- Closes the lower end of a thin servo over its motor and board, takes the case screws, and carries the third mounting point.
- Datum: centre of the joint with the middle case, outline 30×10 mm; z is negative downwards.
- Motor: axis x 6.65, 12 mm across, 9.9 over flats, down to z −14.1; terminals to z −15.7.
- Board: x −11.6 to 0.4, down to z −16, across y 1.0 to 1.8; parts and wires on the −y side.
- Middle case: locating faces at y ±4.18, just below the joint.
- Grommet, in the end wall at −x: 2.5 wide, 5.0 high, with a 2.9 mm round key at x −13.5 and a flange inside from x −12.4.
- Screws: four M1.6 at (±13.5, ±3.5), reaching z −4.5.
- Frame: M2.5 screw at x 0, z −21.4, seat at y −1 or +1; 13 N across it at stall.
- Dry wing; 3,000 yearly.

This is a deep, thin-walled cup with threads in its corners. 6061-T6 milled from bar suits that at 3,000 a year, with no die to pay for.

The case is 18 mm high with a 0.8 mm floor. The cavity is 8.4 wide, so the broad walls are 0.8 mm and slide over the locating faces with 0.02 on each side. There is no room for walls over the motor: its 12.1 mm pocket opens through both faces as 7.3 mm windows, which end 0.1 mm below the motor.

The cable opening is a notch from the joint face, 2.4 × 4.9, so the grommet slides in as the case goes on. A 3 mm round in it holds the grommet's key.

Threads are 5.3 deep for 4.5 mm of screw. The lug is 10 wide and 2 thick about the mid-plane, and fits the frame either way up. A 0.2 mm fillet eases its root, where 13 × 3.4 / (10 × 2² / 6) is only 7 MPa.

The part in CadQuery (millimetres):

```python
"""Bottom case. Cup for the board and the motor's tail, with the third lug. Origin: middle of the base."""

import cadquery as cq

WIDTH, THICK, CORNER_R = 30, 10, 1
BOTTOM_H = 18
EDGE = 0.25  # chamfer of outer edges and lug holes
NOTCH_W, NOTCH_H = 2.4, 4.9  # cable opening
LEAD_IN = 0.3
CUTTER_REACH = 1.6  # the chamfer mill's tip runs this far inside a pocket
ROOM_W = 8.4
LUG_T, LUG_R, LUG_HOLE = 2, 1.5, 3
LUG_ROOT = 2.1  # the chamfer of the lugs' sides stops this far from the case
FOOT_W, FOOT_L, FOOT_HOLE_AT, FOOT_FILLET = 10, 6.2, 3.4, 0.2
SCREW_D = 1.6
SCREW_PITCH = 0.35
SCREW_X, SCREW_Y = 13.5, 3.5
SCREW_TAP_DEPTH, SCREW_DRILL_DEPTH = 5.3, 6.2
CORNERS = [(sx * SCREW_X, sy * SCREW_Y) for sx, sy in ((1, 1), (-1, 1), (-1, -1), (1, -1))]
MOTOR_X = 6.65
MOTOR_POCKET_D, POCKET_LEAD_ARC = 12.1, 80  # its lead-ins stop short of the windows
WINDOW_W, WINDOW_SILL = 7.3, 3.8
CAVITY_FROM, CAVITY_TO, CAVITY_R, FLOOR = -12.4, 12, 2.1, 0.8
NOTCH_KEY_D, NOTCH_KEY_X = 3, -13.5


def motor_lead_ins(z, way):
    """What the chamfer mill takes from both ends of the motor pocket's mouth, which lies at z and looks up (way 1) or down (-1)."""
    path_r, size = MOTOR_POCKET_D / 2 - CUTTER_REACH, CUTTER_REACH + LEAD_IN
    cut = (
        cq.Workplane("XZ")
        .polyline([(path_r, z), (path_r + size, z), (path_r, z - way * size)])
        .close()
        .revolve(POCKET_LEAD_ARC, (0, 0, 0), (0, 1, 0))
        .rotate((0, 0, 0), (0, 0, 1), -POCKET_LEAD_ARC / 2)
    )
    return cut.union(cut.rotate((0, 0, 0), (0, 0, 1), 180)).translate((MOTOR_X, 0, 0))


foot = (
    cq.Workplane("XZ")
    .center(0, -FOOT_L / 2)
    .rect(FOOT_W, FOOT_L)
    .extrude(LUG_T / 2, both=True)
    .edges("|Y and <Z")
    .fillet(LUG_R)
    .faces("<Y")
    .workplane(origin=(0, 0, -FOOT_HOLE_AT))
    .hole(LUG_HOLE)
    .faces("|Y")
    .edges("not >Z")
    .chamfer(EDGE)
)
foot = foot.union(
    cq.Workplane(origin=(0, 0, -LUG_ROOT))
    .rarray(FOOT_W - 2 * EDGE, 1, 2, 1)
    .box(2 * EDGE, LUG_T, LUG_ROOT, centered=(True, True, False))
)

bottom = (
    cq.Workplane()
    .box(WIDTH, THICK, BOTTOM_H, centered=(True, True, False))
    .edges("|Z")
    .fillet(CORNER_R)
    .faces("<Z")
    .edges()
    .chamfer(EDGE)
    .union(foot)
)
bottom = bottom.edges(
    cq.selectors.BoxSelector(
        (-FOOT_W / 2 - 0.1, -LUG_T / 2 - 0.1, -0.1),
        (FOOT_W / 2 + 0.1, LUG_T / 2 + 0.1, 0.1),
        boundingbox=True,
    )
).fillet(FOOT_FILLET)

# Cavity
bottom = bottom.cut(
    cq.Workplane(origin=((CAVITY_FROM + CAVITY_TO) / 2, 0, FLOOR))
    .box(CAVITY_TO - CAVITY_FROM, ROOM_W, BOTTOM_H, centered=(True, True, False))
    .edges("|Z")
    .fillet(CAVITY_R)
)

# Motor pocket and windows
pocket = cq.Sketch().circle(MOTOR_POCKET_D / 2).rect(WINDOW_W, THICK).clean()
bottom = bottom.cut(
    cq.Workplane(origin=(MOTOR_X, 0, WINDOW_SILL)).placeSketch(pocket).extrude(BOTTOM_H)
)
bottom = bottom.cut(motor_lead_ins(BOTTOM_H, 1))

# Cable opening; the round in its middle keys the grommet
notch = cq.Sketch().rect(2 * NOTCH_KEY_D, NOTCH_W).circle(NOTCH_KEY_D / 2).clean()
bottom = bottom.cut(
    cq.Workplane(origin=(NOTCH_KEY_X, 0, BOTTOM_H)).placeSketch(notch).extrude(-NOTCH_H)
)

bottom = (
    bottom.copyWorkplane(cq.Workplane(origin=(0, 0, BOTTOM_H)))
    .pushPoints(CORNERS)
    .hole(SCREW_D, SCREW_TAP_DEPTH)
    .pushPoints(CORNERS)
    .hole(SCREW_D - SCREW_PITCH, SCREW_DRILL_DEPTH)
)

result = bottom
```
